- Holds a ring magnet on the tail of a moving rod, so that a fixed probe can read the rod's position. No rattle is allowed, and nothing may distort the magnet's field.
- Datum: the steel rod's end face. The rod is 56 mm across, with a recess 30 mm wide and 2.5 mm deep, a 22 mm bore for the probe in the recess floor, and three M4 threads, 11 mm deep, on a 40 mm circle.
- Magnet: 25.4 mm outside, 13.5 mm bore, 7.9 mm thick.
- A plastic washer of the same diameters, 12 mm thick, stands on the recess floor and keeps the magnet off the steel.
- A rubber ring, 18 x 2 mm, is available as a cushion.
- The probe, 10 mm in diameter, runs through on the axis without contact.
- Room: an 80 mm tube, with 42 mm free beyond the rod's end.
- It moves at up to 390 mm/s, reversing, in air. 60 a year.

Steel round the magnet would draw its field away from the probe, so the carrier is aluminium. It is a plain turned ring, 50 mm across and 22 mm thick, with a 29.9 mm pilot that centres it in the rod's recess.

A pocket, 25.6 mm wide and 21 mm deep, takes the rubber ring first, then magnet and washer. With the carrier screwed home, the pocket's floor is 21.5 mm from the recess floor. The stack is 21.9 mm when free, so the rubber is squeezed by 0.4 mm and holds magnet and washer firmly without cracking the brittle magnet.

The 3 mm floor has a 14 mm hole, 2 mm clear of the probe all round. Three 4.5 mm holes take M4 x 30 screws, which reach 8 mm into the rod. Almost 5 mm of metal is left between them and the pocket. The screws must be of austenitic stainless steel: they pass just over 5 mm from the magnet, and ordinary steel ones would disturb its field.

The part in CadQuery (millimetres):

```python
"""Magnet carrier."""

import math
import cadquery as cq

PILOT_PLAY = 0.1
MAGNET_D = 25.4
MAGNET_H = 7.9
ISOLATOR_H = 12
CARRIER_D, CARRIER_H, CARRIER_BORE, CARRIER_PILOT_D, CARRIER_PILOT_H, CARRIER_PCD = 50, 22, 14, 30, 2, 40
RING_MAGNET_CORD = 2  # keeps the magnet from rattling
SQUEEZED = 0.78
CARRIER_SCREWS = [(CARRIER_PCD / 2 * math.cos(math.radians(a)), CARRIER_PCD / 2 * math.sin(math.radians(a))) for a in (90, 210, 330)]
CARRIER_SCREW_D = 4.5
MAGNET_CUSHION = round(RING_MAGNET_CORD * SQUEEZED, 1)
MAGNET_POCKET_D = MAGNET_D + 0.2
MAGNET_POCKET_DEPTH = MAGNET_CUSHION + MAGNET_H + ISOLATOR_H - 0.5  # flat floor

carrier = (
    cq.Workplane("XY")
    .circle(CARRIER_D / 2)
    .extrude(-CARRIER_H)
    .faces(">Z")
    .workplane()
    .circle((CARRIER_PILOT_D - PILOT_PLAY) / 2)
    .extrude(CARRIER_PILOT_H)
    .faces("<Z or >Z")
    .edges()
    .chamfer(0.5)
    .faces(">Z")
    .workplane()
    .cboreHole(CARRIER_BORE, MAGNET_POCKET_D, MAGNET_POCKET_DEPTH)
    .copyWorkplane(cq.Workplane("XY"))
    .pushPoints(CARRIER_SCREWS)
    .hole(CARRIER_SCREW_D)
)

result = carrier
```
